Sixteen free-turning rollers form the rim of a mecanum wheel 152 mm across. This is the tread of one of them, and we need 19,200 a year. Its axis crosses 66.75 mm from the axle, at 45° to it, and the next roller follows after 22.5°. The tread is fixed to an aluminium tube, 10 mm outside and 37.4 long, whose bushes have 12 mm flanges that bear on the tube's ends; the tabs that hold the roller are 40 mm apart. The lowest roller carries 200 N on old indoor floors. The wheel should roll as a true circle with hardly a gap between one roller and the next.

Grip and quiet running on hard floors ask for rubber, and the load for a firm one: natural rubber of 85 Shore A. It is moulded directly over the aluminium tube, which is first coated with a bonding agent, so the rubber bonds as it cures.

The shape comes from the wheel. At its middle the roller must reach the 76 mm radius, so its diameter is 2 × (76 − 66.75) = 18.5 mm. Toward its ends the slanted axis moves away from the axle, so the barrel tapers along an arc to 15.8 mm, and contact stays on the wheel's circle.

The length is 38 mm. After the 0.8 mm rounding of its ends, each roller covers about 22° of the 22.5° pitch.

Rubber is 4.25 mm thick in the middle. At each end a recess 12.4 mm across and 0.3 deep bares the tube's end, so the bush flanges seat on metal and not on rubber.

CAD program (OpenSCAD, mm):

```openscad
// Roller. Its barrel follows the wheel's round.

$fn = 96;
eps = 0.01;

WHEEL_D = 152;
END_PLAY = 0.2;
ROLLER_ANGLE = 45;
ROLLER_D = 18.5;
ROLLER_L = 38;
ROLLER_R = (WHEEL_D - ROLLER_D) / 2;
ROLLER_END_D = WHEEL_D - 2 * norm([ROLLER_R, ROLLER_L / 2 * sin(ROLLER_ANGLE)]);
ROLLER_CORE_D = 10;
CORE_L = 37.4;
LINER_FLANGE = 12;
END_FILLET = 0.8;

half = ROLLER_L / 2;

// Points of an arc about (x, y), from angle a0 to a1 in n steps.
function arc(x, y, r, a0, a1, n) =
    [for (i = [0:n]) let (a = a0 + (a1 - a0) * i / n) [x + r * cos(a), y + r * sin(a)]];

// Half section of the barrel, its end corners rounded.
module barrel() {
    sag = (ROLLER_D - ROLLER_END_D) / 2;
    r = (half * half + sag * sag) / (2 * sag);
    x = ROLLER_D / 2 - r;

    // The fillets touch the barrel's arc at angles -a and a.
    a = asin((half - END_FILLET) / (r - END_FILLET));
    fillet_x = x + (r - END_FILLET) * cos(a);
    fillet_y = half - END_FILLET;
    steps = 48;
    side = arc(x, 0, r, -a, a, steps);

    polygon(concat(
        [[0, -half]],
        arc(fillet_x, -fillet_y, END_FILLET, -90, -a, 16),
        [for (i = [1:steps - 1]) side[i]],
        arc(fillet_x, fillet_y, END_FILLET, a, 90, 16),
        [[0, half]]
    ));
}

module roller() {
    difference() {
        rotate_extrude() barrel();
        cylinder(d = ROLLER_CORE_D, h = ROLLER_L + 2 * eps, center = true);
        for (end = [0, 1])
            mirror([0, 0, end])
                translate([0, 0, CORE_L / 2])
                    cylinder(d = LINER_FLANGE + 2 * END_PLAY, h = half - CORE_L / 2 + eps);
    }
}

roller();
```
